- Two of these, face to face, join a motor shaft rigidly to the pump shaft hanging below it. They must come off sideways, so that the motor can be lifted away. 16,000 a year.
- Datum: the motor shaft's lower end, heights upward.
- Motor shaft: 19 mm. Its key is 6 mm wide with round ends, runs from 3 to 19 mm and stands 12 mm from the axis.
- Pump shaft: 12 mm, ending at −1 mm, with a 5 × 26 mm cross pin at −10 mm.
- The joint sets the pump shaft's height from the key and the pin.
- Loads: 2.5 N m at 3,500 rpm; 270 N pulling the pump shaft down.
- Room: fixed walls 28 mm from the axis, a floor at −23 mm and a roof at +26 mm. Access is through windows 56 mm wide.
- Coolant may splash in.

The joint must carry thrust as well as torque and open sideways, which suggests a rigid clamp split along the shafts. Both halves are the same casting: two 6.6 mm holes on one side, two M6 threads on the other. Turned face to face, they match.

Each half stops 0.5 mm short of the axis. The 1 mm gap lets the screws grip the shafts before the halves meet. Clamping bends the halves, so I use ductile iron, which is less likely to crack than grey iron. It is sand cast, then the bores, split face and keyway are milled.

The keyway is closed at the top and hangs on the key's upper end; with the pin, that sets the height. Its flank carries 2.5 / 0.0105 = 238 N on 3 × 10 mm, or 8 MPa. The pin hole ends inside the iron, so the pin cannot fly out.

The screw seats are sunk to 11 mm from the axis. Heads 10 mm wide and 6 mm high then clear the walls by about 2 mm. On the back, at 19.5 mm, they would strike them.

The part in OpenSCAD (millimetres):

```openscad
// Coupling half. Both halves are alike: clearance holes on one side, threads on the other
// z runs upward from the coupling's lower end, 20 mm below the motor shaft's lower end

$fn = 96;
eps = 0.01;

HEAD_H = 79;
SHAFT_D = 12;
COUPLING_Z = 19;
COUPLING_L = 44;
COUPLING_R = 24;
COUPLING_X = 22;
COUPLING_Y = 19.5;
SPLIT = 0.5;
STEP_Z = 19.7;
CLAMP_X = 14.5;
CLAMP_Y = 11;
CLAMP_Z = [10, 34];
CLAMP_SEAT = 11;
PIN_D = 5;
PIN_L = 26;
DRIVE_D = 19;
KEY_W = 6;
KEY_L = 16;
KEY_Z = -29;
KEY_ROOF = 12.3;
KEY_END = HEAD_H + KEY_Z + KEY_L / 2 - COUPLING_Z;  // the coupling's closed keyway hangs on the key, which sets the pump rotor's height
M6_CLEAR = 6.6;

CORNER_R = 4;
DRAFT = 1.2;

// Stands children on the XZ plane at height y, pointing along +y
module along_y(x, z, y = 0) {
    translate([x, y, z]) rotate([-90, 0, 0]) children();
}

module coupling_block(face) {
    depth = COUPLING_Y - face;
    corner_x = COUPLING_X - 0.5 - CORNER_R;
    corner_z = (COUPLING_L - 1) / 2 - CORNER_R;
    intersection() {
        hull()
            for (x = [-corner_x, corner_x], z = [-corner_z, corner_z])
                along_y(x, COUPLING_L / 2 + z, face)
                    cylinder(h = depth, r1 = CORNER_R + depth * tan(DRAFT), r2 = CORNER_R);
        cylinder(h = 3 * COUPLING_L, r = COUPLING_R, center = true, $fn = 192);
    }
}

difference() {
    coupling_block(SPLIT);

    // clamp screw seats
    for (z = CLAMP_Z)
        along_y(CLAMP_X, z, CLAMP_Y) cylinder(h = COUPLING_Y, d = CLAMP_SEAT);

    // shaft bore and drive bore
    translate([0, 0, -eps]) cylinder(h = COUPLING_L, d = SHAFT_D);
    translate([0, 0, STEP_Z]) cylinder(h = COUPLING_L - STEP_Z + eps, d = DRIVE_D);

    // keyway
    hull()
        for (z = [STEP_Z + 1 + KEY_W / 2, KEY_END - KEY_W / 2])
            along_y(0, z) cylinder(h = KEY_ROOF, d = KEY_W);

    // cross pin
    along_y(0, CLAMP_Z[0]) cylinder(h = PIN_L + 1, r = PIN_D / 2 + 0.05, center = true);

    // clamp screws: clearance on one side, thread on the other
    for (hole = [[CLAMP_X, M6_CLEAR], [-CLAMP_X, 6]], z = CLAMP_Z)
        along_y(hole[0], z) cylinder(h = 2 * COUPLING_Y, d = hole[1]);
}
```
